A grapple's second jaw is pulled shut by two links, one on each side. Design the plate that joins a link's two bosses; 600 a year.

Both bosses are 52 mm in diameter and 30 mm long, and are welded to the plate. Their axes are 421 mm apart. Sideways, their middles are offset by 16.5 mm, so the plate stands 2.25° askew to them. On the middle of the upper boss stands a grease nipple in a guard of 28 mm diameter; it points away from the lower boss, 39° above the line through the pins.

With the jaws shut, a fixed tube end of 48 mm diameter comes up from below. Its axis is then 321 mm along the line from the lower to the upper pin, and 31 mm below that line. The lower boss swings inside a fork whose cover is 37 mm from its pin.

Pull is up to 40 kN. Stones will knock against the plate.

A straight bar between the bosses would run into the tube, so the shank is cranked upwards. It is 40 mm deep, and its lower edge clears the tube by 7 mm.

The crank costs bending. Where the shank begins to turn down to the upper boss, its middle is 22 mm off the line of pull: 40,000 × 22 / 2,667 + 40,000 / 400 = 430 MPa at 10 mm thickness. S355 would yield, so the plate is wear steel, 450 HB. A 55 mm radius eases the inner corner there.

At the lower end the plate closes round its boss, with an outer radius of about 33 mm that swings clear of the fork's cover. At the upper end the boss lies in an open jaw, since a closed ring would run into the nipple's guard. Both seats are 52.5 mm wide; the 0.5 mm of play lets the plate stand askew on the bosses. The plate is laser-cut flat.

The part in CadQuery (millimetres):

```python
"""Link plate. It closes round the lower boss; the upper one is welded into its open jaw.
The origin is on the lower pin, P4, and x runs along the shank, 4.4 degrees above the line to the upper pin, P3."""

import math
import cadquery as cq

P1, P2 = cq.Vector(-206, -142), cq.Vector(204, -186)      # pivots of the wide and the narrow jaw
WIDE_LEVER, WIDE_TILT = 96, -29             # P1 down to the link pins P4
NARROW_LEVER, NARROW_TILT = 105, 32         # P2 up to the rod pin P3
TINE_T = 10
WIDE_PITCH = 77
WIDE_OUT = 1.5 * WIDE_PITCH + TINE_T / 2
BUSH_L = 30
END_FLOAT = 0.5                             # at each greased thrust face
EYE_D = 52
ROD_EYE_L = 126
BOSS_OUT = WIDE_OUT - TINE_T - END_FLOAT
LINK_T, LINK_W = 10, 40
LINK_DROP, LINK_CRANK = 4, 28               # the shank's middle lies so far below P4 and above P3
LINK_R, LINK_PLAY = 33, 0.5                 # the plate round a boss, and the play that lets it stand askew
UPPER_BOSS_MID, LOWER_BOSS_MID = ROD_EYE_L / 2 + END_FLOAT + BUSH_L / 2, BOSS_OUT - BUSH_L / 2


def polar(length, degrees):
    angle = math.radians(degrees)
    return cq.Vector(length * math.cos(angle), length * math.sin(angle))


P3, P4 = P2 + polar(NARROW_LEVER, NARROW_TILT + 90), P1 + polar(WIDE_LEVER, WIDE_TILT - 90)
LINK_CENTRES = (P3 - P4).Length
LINK_EYE = cq.Vector(math.sqrt(LINK_CENTRES ** 2 - (LINK_DROP + LINK_CRANK) ** 2), -LINK_DROP - LINK_CRANK)
LINK_UPPER, LINK_LOWER = LINK_W / 2 - LINK_DROP, -LINK_W / 2 - LINK_DROP
LINK_SPLAY = math.degrees(math.atan2(LOWER_BOSS_MID - UPPER_BOSS_MID, LINK_EYE.x))
LINK_TIP = cq.Vector(LINK_EYE.x / math.cos(math.radians(LINK_SPLAY)), LINK_EYE.y)
LINK = [(-LINK_R, LINK_R, 32), (-LINK_R, -LINK_R, 32), (9, -LINK_R, 30), (26, LINK_LOWER, 30), (LINK_TIP.x - 49, LINK_LOWER, 55),
        (LINK_TIP.x - 22, LINK_TIP.y - 31, 20), (LINK_TIP.x - 6, LINK_TIP.y - 31, 0), (LINK_TIP.x, LINK_TIP.y + 20, 0),
        (LINK_TIP.x + 12, LINK_UPPER - 10, 0), (LINK_TIP.x - 2, LINK_UPPER, 0),
        (46, LINK_UPPER, 60), (8, LINK_R, 32)]


def plate(corners, thickness):
    """A plate with its corners rounded."""
    body = cq.Workplane("XY").polyline([corner[:2] for corner in corners]).close().extrude(thickness)
    for x, y, radius in corners:
        if radius:
            body = body.edges(cq.selectors.NearestToPointSelector((x, y, thickness / 2))).fillet(radius)
    return body


link = (
    plate(LINK, LINK_T)
    .faces(">Z").workplane(origin=(0, 0, 0))
    .pushPoints([(0, 0), (LINK_TIP.x, LINK_TIP.y)])
    .hole(EYE_D + LINK_PLAY)
)

result = link
```
